The flared rear skirt of a tall robot is screwed on along its side seam. On the right, something has to carry those screws from the deck and the mast.

Coordinates from the robot's centre on the floor, x right, y back, z up:
- The skirt's three M3 screws come in from the side at y 20. Their seats are at x 214, z 322; x 159, z 482; and x 125.5, z 660. They lean 20, 15 and 8 degrees with the skin.
- The deck's top is at z 206, with M4 threads at x 112 and 130, y 16.
- The mast upright's front face is at y 0. Two M4 screws come through it from behind at x 91, z 495 and 615.
- A screwdriver must pass from behind at x 114, z 535, and another at x 122, z 368.
- Under the skirt lies the base's ring: its top is at z 279, and beside the mast's front face it reaches in to x 205.
- A trolley may knock any seat with 100 N.
- One per robot, 2,000 a year.

The three seats step outward by almost 90 mm from top to bottom, so a flat web that follows the skin reaches them all. It lies against the mast's front face and is laser-cut from 3 mm DC01, bent and zinc plated.

Three tabs, each 20 mm wide, fold back from the web's outer edge. Each is bent to its own seat's angle, so the skirt is pulled flat. They carry M3 threads in the sheet itself. A 100 N knock acts 20 mm from the web: 2,000 N·mm over 20 x 3² / 6 = 30 mm³ is 67 MPa.

A foot with two 4.5 mm holes stands on the deck. The mast's screws end in two M4 threads in the web, so no nuts are needed in front.

A 20 mm hole lets the upper screwdriver through. A large opening in the wide lower part passes the lower one and saves weight.

The part in OpenSCAD (millimetres):

```openscad
// Skirt rib right.

$fn = 96;

UP = [0, 0, 1];
DRAFT = 0.7;
SHEET = 3;  // all steel brackets: one diameter of M3 thread; their inside bend radius is the same
CLEAR_M4 = 4.5;
SKIRT_SEAM_Y = 8;
// z, half, front, back, full_front, full_back
BODY = [
    [282, 230, -230, 284, 0.17, 0.17], [315, 217, -212, 261, 0.16, 0.15],
    [345, 206, -196, 239, 0.15, 0.13], [380, 193, -181, 215, 0.15, 0.11],
    [420, 179, -168, 192, 0.15, 0.1], [460, 166, -158, 173, 0.16, 0.1],
    [540, 146, -144, 142, 0.18, 0.11], [620, 132, -135, 119, 0.21, 0.12],
    [700, 122, -131, 105, 0.24, 0.13], [760, 120, -130, 101, 0.23, 0.14]
];
SLOT_TOP = 201;
RING_TOP = 279;
SKIRT_IN = -0.5;
SKIRT_SCREW_Y = 20;
SKIRT_SCREW_Z = [322, 482, 660];
WAIST_BOSS = [114, 535];  // x, z
DECK_T = 5;
DECK_TOP = SLOT_TOP + DECK_T;
MAST_X = 91;
MAST_Y = 20;
MAST = [20, 40];
MAST_IN = MAST_X - MAST[0] / 2;
MAST_FRONT = MAST_Y - MAST[1] / 2;
RIB_BOLT_X = [112, 130];
RIB_BOLT_Y = 16;
RIB_TAB = [20, 28];
COMPUTER_SCREW_Z = [495, 615];

function unit(v) = v / norm(v);

// Points through corners [u, v, radius]; a corner without a radius stays sharp.
function outline(corners) =
    let (n = len(corners), points = [for (c = corners) [c[0], c[1]]])
    [for (k = [0 : n - 1])
        let (corner = corners[k], point = points[k])
        each len(corner) < 3 || corner[2] == 0 ? [point] :
            let (
                into = unit(point - points[(k + n - 1) % n]),
                onward = unit(points[(k + 1) % n] - point),
                radius = corner[2],
                half = acos(into * onward) / 2,
                hand = sign(into.x * onward.y - into.y * onward.x),
                center = point + unit(onward - into) * radius / cos(half),
                start = point - into * radius * tan(half) - center,
                steps = ceil(2 * half * $fn / 360)
            )
            [for (i = [0 : steps])
                let (a = hand * 2 * half * i / steps)
                center + [start.x * cos(a) - start.y * sin(a), start.x * sin(a) + start.y * cos(a)]]
    ];

// The section of sheet with one left bend at b: a, b, c follow one face, and the metal lies to their left.
function bent(a, b, c, thickness = SHEET) =
    let (
        into = unit(b - a),
        onward = unit(c - b),
        both = into + onward,
        inner = b + [-both.y, both.x] * thickness / (1 + into * onward)
    )
    outline([
        a, [b.x, b.y, 2 * thickness], c,
        c + [-onward.y, onward.x] * thickness,
        [inner.x, inner.y, thickness],
        a + [-into.y, into.x] * thickness
    ]);

function rate(k) = (BODY[k + 1] - BODY[k]) / (BODY[k + 1][0] - BODY[k][0]);

function slope(k) =
    let (a = rate(k - 1), b = rate(k))
    [for (j = [0 : len(a) - 1]) a[j] * b[j] > 0 ? 2 * a[j] * b[j] / (a[j] + b[j]) : 0];

// The row at height z, on curves that never overshoot the given rows.
function row_at(z) =
    let (
        k = len([for (r = BODY) if (r[0] <= z) r]) - 1,
        h = BODY[k + 1][0] - BODY[k][0],
        t = (z - BODY[k][0]) / h
    )
    (1 + 2 * t) * pow(1 - t, 2) * BODY[k] + t * pow(1 - t, 2) * h * slope(k)
    + t * t * (3 - 2 * t) * BODY[k + 1] + t * t * (t - 1) * h * slope(k + 1);

function on_row(row, turn) =
    let (
        half = row[1], front = row[2], back = row[3],
        c = cos(turn), s = sin(turn),
        full = (row[4] + row[5]) / 2 + (row[5] - row[4]) / 2 * s,
        v = s * (1 + full * c * c)
    )
    [
        half * c * (1 + full * s * s),
        SKIRT_SEAM_Y + (back - front) / 2 * v + ((back + front) / 2 - SKIRT_SEAM_Y) * v * v,
        row[0]
    ];

function normal(z, turn) =
    let (row = row_at(z))
    unit(cross(
        on_row(row, turn + 0.1) - on_row(row, turn - 0.1),
        on_row(row_at(z + 2), turn) - on_row(row_at(z - 2), turn)
    ));

// The point at height z that lies so far under the skin; turn is 0 on the right and -90 in front.
function spot(z, turn, inset = 0) =
    let (out = normal(z, turn), flat = [out.x, out.y, 0])
    on_row(row_at(z), turn) - flat * inset / (flat * flat);

// A flat inside the skirt's back that lies on a rib's tab: [point, outward direction].
function skirt_pad(z) =
    let (
        row = row_at(z),
        miss = [for (k = [0 : 199]) abs(on_row(row, k / 20).y - SKIRT_SCREW_Y)],
        least = min(miss),
        turn = [for (k = [0 : 199]) if (miss[k] == least) k / 20][0],
        out = normal(z, turn),
        point = spot(z, turn, SKIRT_IN + 0.8)
    )
    [[point.x, SKIRT_SCREW_Y, z], unit([out.x, sin(DRAFT), out.z])];

// The plate's corner behind a pad, so far up along it.
function pad_corner(pad, along) =
    let (
        out = pad[1],
        p = pad[0] + along * unit(cross(cross(out, UP), out)) - 10 * out
    )
    [p.x, p.z];

pads = [for (z = SKIRT_SCREW_Z) skirt_pad(z)];
face = MAST_FRONT - SHEET;
last = len(pads) - 1;
edge = [for (i = [0 : last]) each [
    pad_corner(pads[i], -14),
    pad_corner(pads[i], 14),
    if (i < last)
        let (z = (SKIRT_SCREW_Z[i] + SKIRT_SCREW_Z[i + 1]) / 2)
        [spot(z, 0, 9).x, z]
]];

module plate() {
    translate([0, MAST_FRONT, 0])
        rotate([90, 0, 0])
            linear_extrude(SHEET)
                difference() {
                    polygon(outline([
                        [MAST_IN + 2, DECK_TOP + 10, 3],
                        [RIB_BOLT_X[1] + 12, DECK_TOP + 10, 3],
                        [edge[0].x - 14, RING_TOP + 8, 10],
                        each edge,
                        [MAST_IN + 2, edge[len(edge) - 1].y, 3]
                    ]));
                    polygon(outline([[106, 290, 10], [172, 310, 10], [142, 420, 10], [106, 420, 10]]));
                    translate(WAIST_BOSS) circle(d = 20);
                    for (z = COMPUTER_SCREW_Z)
                        translate([MAST_X, z]) circle(d = 4);
                }
}

module tab(pad) {
    out = pad[1];
    lean = out.y / norm([out.x, out.z]);
    tip = (RIB_TAB[1] - SKIRT_SCREW_Y) * lean;
    root = (face - SKIRT_SCREW_Y) * lean;
    translate([pad[0].x, face, pad[0].z])
        rotate([0, 180 - atan2(out.z, out.x), 0])
            linear_extrude(RIB_TAB[0], center = true)
                polygon(bent([tip, RIB_TAB[1] - face], [root, 0], [16, 0]));
}

// An L on z = 0: its upright faces -y at y = 0; its foot runs to +y.
module angle(width, height, foot) {
    rotate([90, 0, 90])
        linear_extrude(width, center = true)
            polygon(bent([0, height], [0, 0], [foot, 0]));
}

difference() {
    union() {
        plate();
        for (pad = pads)  // three tabs under the skirt's screws
            tab(pad);
        translate([(RIB_BOLT_X[0] + RIB_BOLT_X[1]) / 2, face, DECK_TOP])
            angle(RIB_BOLT_X[1] - RIB_BOLT_X[0] + 16, 16, RIB_BOLT_Y + 8 - face);
    }
    for (pad = pads)
        translate(pad[0])
            rotate([0, acos(pad[1].z), atan2(pad[1].y, pad[1].x)])
                cylinder(d = 3, h = 8, center = true);
    for (x = RIB_BOLT_X)
        translate([x, RIB_BOLT_Y, DECK_TOP])
            cylinder(d = CLEAR_M4, h = 8, center = true);
}
```
